This panel closes the left side of a laser welder's cabinet and carries a service door. Positions are (back from the cabinet's front, up from the floor), in mm.

- Space: 102 to 1,250 back, 120 to 708 up.
- The frame behind has M4 threads at 225, 525, 825 and 1,125 back, each 162 and 668 up, and at 132 and 1,218 back, each 270 and 560 up. Being welded, it may be 0.7 out.
- The door covers 440 to 1,180 back and 176 to 636 up. Its hinges take M3 screws 446 back, at 250, 278, 540 and 568 up.
- A laser source 450 wide and 150 high must pass through the doorway.
- A cable bush for a 36 mm hole sits at (200, 540).
- An M6 earth stud is welded to the inner face at (185, 300), for the lead that earths the panel.
- It bears no load but the door. Indoor workshop; 120 a year.

A flat sheet is enough, because the frame holds it at twelve points and it carries nothing but a door. I use 2 mm DC01, laser-cut in one pass with all its openings; 120 a year would not repay a punching tool. The earth stud needs no hole: it is welded on after cutting, and masked before the sheet is painted.

The sheet is 1,145 × 587 mm. That leaves 1 mm to the front return and 1 mm under the table, so it goes on without rubbing.

The doorway is 704 × 404 mm. The source passes easily, and the door still laps the edge by 18 mm at each side, 34 mm below and 22 mm above. Corners of 5 mm radius keep the cutout from starting cracks.

The frame holes are 5.5 mm for M4 screws. This gives 0.75 mm of shift each way, which covers the welded frame's error, and the screw heads still cover the holes. The hinge holes are a closer 3.4 mm, since they set how the door hangs.

CAD program (OpenSCAD, mm):

```openscad
// Left panel, drawn flat: x runs back from the cabinet's front, y up from the floor, and z = 0 is the outer face.

$fn = 96;

CLEAR_3 = 3.4;
CLEAR_5 = 5.5;
DEPTH = 1250;
TABLE_Z = 720;
TABLE_T = 12;
CABINET_Z = 120;
CABINET_TOP = TABLE_Z - TABLE_T;
SKIN = 2;
RECESS = 100;
TUBE = 60;
PAD_T = 10;
FOOT_PLATE = [116, 256, 12];
FRAME_FRONT = RECESS + SKIN;
FRAME_BACK = DEPTH - SKIN;
FRAME_Z = CABINET_Z + FOOT_PLATE[2];
FRAME_TOP = CABINET_TOP - PAD_T;
FRAME_MID = (FRAME_FRONT + FRAME_BACK) / 2;
TUBE_YS = [FRAME_FRONT + TUBE / 2, 440, 830, FRAME_BACK - TUBE / 2];
TUBE_ZS = [FRAME_Z + TUBE / 2, FRAME_TOP - TUBE / 2];
SIDE_SCREW_YS = [-450, -150, 150, 450];
UPRIGHT_SCREWS = 290;
DOOR_LAP = 18;
DOORWAY_Z = [196, 600];  // the doorway's lower and upper edge, before SIDE_DOOR_LIFT is added
SIDE_DOOR_W = 740;
SIDE_DOOR_Y = 810;
SIDE_DOOR_LIFT = 14;  // the laser source passes this doorway
HINGE_INSET = 6;
HINGE_ZS = [250, 540];
HINGE_HOLES = 28;
CONDUIT_AT = [200, 540];  // back from the cabinet's front, and up from the floor
CONDUIT_HOLE = 36;


// A rectangle between pairs of limits, its corners rounded by r.
module block(x, y, r) {
    translate([x[0], y[0]])
        offset(r = r) offset(delta = -r)
            square([x[1] - x[0], y[1] - y[0]]);
}

module drill(spots, d) {
    for (p = spots)
        translate(p) circle(d = d);
}

// The opening and the hinges' holes for a door of that width.
module doorway(width, middle = 0, lift = 0, hand = 1) {
    half = width / 2 - DOOR_LAP;
    block([middle - half, middle + half], [for (z = DOORWAY_Z) z + lift], 5);
    drill([for (z = HINGE_ZS, s = [-1, 1])
        [middle + hand * (width / 2 - HINGE_INSET), z + lift + s * HINGE_HOLES / 2]], CLEAR_3);
}

module side_screws() {
    upright_mid = (TUBE_ZS[0] + TUBE_ZS[1]) / 2;
    drill([for (y = SIDE_SCREW_YS, z = TUBE_ZS) [FRAME_MID + y, z]], CLEAR_5);
    drill([for (y = [TUBE_YS[0], TUBE_YS[3]], s = [-1, 1])
        [y, upright_mid + s * UPRIGHT_SCREWS / 2]], CLEAR_5);
}

module side_panel(side) {
    difference() {
        block([FRAME_FRONT + 1, DEPTH - SKIN], [CABINET_Z, CABINET_TOP - 1], 3);
        side_screws();
        doorway(SIDE_DOOR_W, SIDE_DOOR_Y, SIDE_DOOR_LIFT, side);
    }
}


linear_extrude(SKIN)
    difference() {
        side_panel(-1);
        drill([CONDUIT_AT], CONDUIT_HOLE);
    }
```
